Design the leaf spring for our vibrating feed rails. Two of them, one at each end, are all that carries and guides the moving bar.

Both lean 12° from upright. At each end the spring is held by two M4 screws, 20 mm apart across it, under a clamp 13 mm high along the spring. The lower screws are 19 mm and the upper ones 60 mm above the feeder's underside, measured vertically. The faces behind the spring end at 26 mm and start again at 52 mm. The bar is 38 mm wide, and the spring may not stand out beyond it. Past the upper screw line there are 8 mm of room, and past the lower one 7 mm, where the fillet of the feeder's foot begins.

The bar with its rail weighs between 0.65 and 0.9 kg, depending on the feeder. It should resonate near 100 Hz; the controller's frequency can be trimmed. At full output it swings 0.5 mm each way, square to the springs, for two shifts a day. Dry room. Six per machine, 240 a year.

Resonance fixes the stiffness. For 0.8 kg at 100 Hz, two springs together need 0.8 x 628² = 315 N/mm.

The screw lines are 41 / cos 12° = 41.9 mm apart along the spring, and the clamps leave 28.9 mm free. A leaf 36 mm wide and 0.8 mm thick then gives 12 x 206,000 x 1.54 / 28.9³ = 157 N/mm, which is right for a pair. The faces behind it shorten this by up to 1.7 mm, giving 100 to 118 Hz.

At full swing the stress is at most 3 x 206,000 x 0.8 x 0.5 / 27.2² = 334 MPa, reversing. That calls for hardened spring steel. The 4.5 mm holes lie under the clamps, away from the bending.

The blank is laser-cut from hardened strip, so nothing warps in a later heat treatment. Tumbling takes the burrs off the edges, where cracks would start. It is 54.9 mm long and ends flush with the clamps.

The model, in FreeCAD:

```python
"""Feeder leaf, drawn flat: x runs along the spring and y across it. The origin is midway between the screw lines, on the face that lies against the base and the bar."""

import FreeCAD as App
import Part
from FreeCAD import Vector
from math import cos, radians

LEAN = 12
FEEDER_LEAF, FEEDER_CLAMP, FEEDER_LEAF_SCREWS, FEEDER_SCREW_Z = (36, 0.8), (13, 3), 20, (19, 60)
CLEARANCE = {3: 3.4, 4: 4.5, 5: 5.5, 6: 6.6, 8: 9, 10: 11, 12: 13.5}
UP = Vector(0, 0, 1)


def about(size, middle=0):
    return middle - size / 2, middle + size / 2


def grid(xs, ys, z):
    return [Vector(x, y, z) for x in xs for y in ys]


def pad(size, radius, at, length):
    """A rectangle with round corners, drawn out from a point."""
    box = Part.makeBox(size[0], size[1], length, at - Vector(size[0] / 2, size[1] / 2, 0))
    corners = [e for e in box.Edges if abs(e.CenterOfMass.z - at.z - length / 2) < 1e-6]
    return box.makeFillet(radius, corners)


def clear(shape, m, points, way, depth):
    return shape.cut([Part.makeCylinder(CLEARANCE[m] / 2, depth, point, way) for point in points])


LEAF_SPAN = (FEEDER_SCREW_Z[1] - FEEDER_SCREW_Z[0]) / cos(radians(LEAN))

part = pad((LEAF_SPAN + FEEDER_CLAMP[0], FEEDER_LEAF[0]), 1, Vector(0, 0, 0), FEEDER_LEAF[1])
part = clear(part, 4, grid(about(LEAF_SPAN), about(FEEDER_LEAF_SCREWS), 0), UP, FEEDER_LEAF[1])

result = part
Part.show(result)
```
